- Holds a welding robot's harness at the turning head, so that the loop for the base axis and the loop for the shoulder do not pull on each other.
- Datum: lower of two M8 threads in the head's flat, upright side face; x forward, z up. The second thread is at (50, 97).
- Harness conduit, 45 diameter, crosses the face squarely at (−24, 243). Its socket takes four M5 screws on a 68 circle.
- A clamp for the robot's own leads stands on two M6 posts at (−91, 35) and (−37, 35).
- Allow 200 N of harness pull, square to the face, either way.
- Weld spatter; 400 a year.

All the interfaces lie parallel to one face, so a flat plate will do, with no bends. It is 8 mm S235, laser-cut, drilled in a jig and painted. The thickness also gives the M5 and M6 screws a thread in the plate itself, without nuts behind.

The pull bends the plate out of its plane. At the narrow leg, 32 mm wide and 160 mm below the conduit, 200 × 160 / (32 × 8² / 6) = 94 MPa at most; further down, the upper screw relieves the leg. S235 yields at 235 MPa.

The outline follows the load: a round head about the 50 mm conduit hole, a neck down to the upper screw, and a leg to the lower one. A 20 mm finger reaches back to the two posts. The hole is 5 mm over the conduit, so the socket grips the harness and the plate's edge does not.

CAD program (CadQuery, mm):

```python
"""Harness stay, drawn lying flat: x forward, y up, and the face at z = 8 against the head. The brief's datum, the lower M8 screw, is at (70, 355)."""

import cadquery as cq

CLEAR = {3: 3.4, 4: 4.5, 5: 5.5, 6: 6.6, 8: 9, 10: 11, 12: 13.5, 16: 17.5, 20: 22}

STAY_SPOTS = [(70, 355), (120, 452)]
CONDUIT_D = 45
JAW_POSTS = [(-27, 26), (27, 26)]

STAY_T, STAY_EYE = 8, (46, 598)
HEAD_LOOM_AT = (6, 416)  # the clamp above J1
STAY_POSTS = [(HEAD_LOOM_AT[0] + x, HEAD_LOOM_AT[1] - z) for x, z in JAW_POSTS]
# corners (x, y, radius)
HARNESS_STAY = [(56, 340, 10), (84, 340, 10), (84, 438, 14), (134, 438, 10), (134, 466, 10), (90, 490, 20), (90, 642, 40), (2, 642, 40), (2, 566, 30), (48, 520, 30),
                (52, 398, 6), (-30, 398, 6), (-30, 378, 6), (56, 374, 10)]  # parts the harness's J1 loop from its J2 loop

stay = cq.Workplane("XY").polyline([(x, y) for x, y, _ in HARNESS_STAY]).close().extrude(STAY_T)
for x, y, radius in HARNESS_STAY:
    stay = stay.edges("|Z").edges(cq.selectors.NearestToPointSelector((x, y, STAY_T / 2))).fillet(radius)

# screw clearances and the tapped M6 holes for the clamp's posts
stay = (
    stay.faces(">Z").workplane(origin=(0, 0, STAY_T))
    .pushPoints(STAY_SPOTS).hole(CLEAR[8])
    .faces(">Z").workplane(origin=(0, 0, STAY_T))
    .pushPoints(STAY_POSTS).hole(6)
)

# the conduit's eye and the tapped M5 holes round it
result = (
    stay.faces(">Z").workplane(origin=(*STAY_EYE, STAY_T))
    .hole(CONDUIT_D + 5)
    .faces(">Z").workplane(origin=(*STAY_EYE, STAY_T))
    .polarArray(68 / 2, 45, 360, 4).hole(5)
)
```
